- Job: a small clear window on top of each arm of a camera drone, through which a red lamp inside shows.
- Datum: centre of the seat on the arm, height 0.
- Seat: a flat round pad, 6 mm across, with a 3.3 mm hole through a wall about 1.8 mm thick.
- Lamp: about 23 mm below the seat, inside the arm.
- Propeller: its blades pass 11 mm above the seat; stay below 6 mm.
- It must stay put under vibration, and there is no room for a screw.
- Four go on each craft, 120,000 a year in all.

With no room for a screw, the window is glued, and its shape has to offer the glue some area. It is a small mushroom. The stem, 3 mm across and 2.5 long, goes right through the 1.8 mm wall and leads the light out. The head, 6 mm across, covers the pad and gives a ring of contact 1.35 mm wide round the hole.

The head is only 1.8 mm high, far below the blades, and its top edge is rounded by 1.2 mm, so that the lamp also shows from the side. Clear PC suits a lens that may be knocked. The piece parts at the shoulder under the head, which makes the tool simple enough for many cavities.

The model, in FreeCAD:

```python
"""Top lens."""

import FreeCAD as App
import Part
from FreeCAD import Vector

LAMP_D = 6
LAMP_STEM_D = 3

lens = Part.makeCone(LAMP_D / 2, LAMP_D / 2 - 0.3, 1.8)
lens = lens.makeFillet(1.2, [e for e in lens.Edges if e.CenterOfMass.z > 1.7])
stem = Part.makeCylinder(LAMP_STEM_D / 2, 2.5, Vector(0, 0, -2.5))  # stem

result = lens.fuse(stem).removeSplitter()
Part.show(result)
```
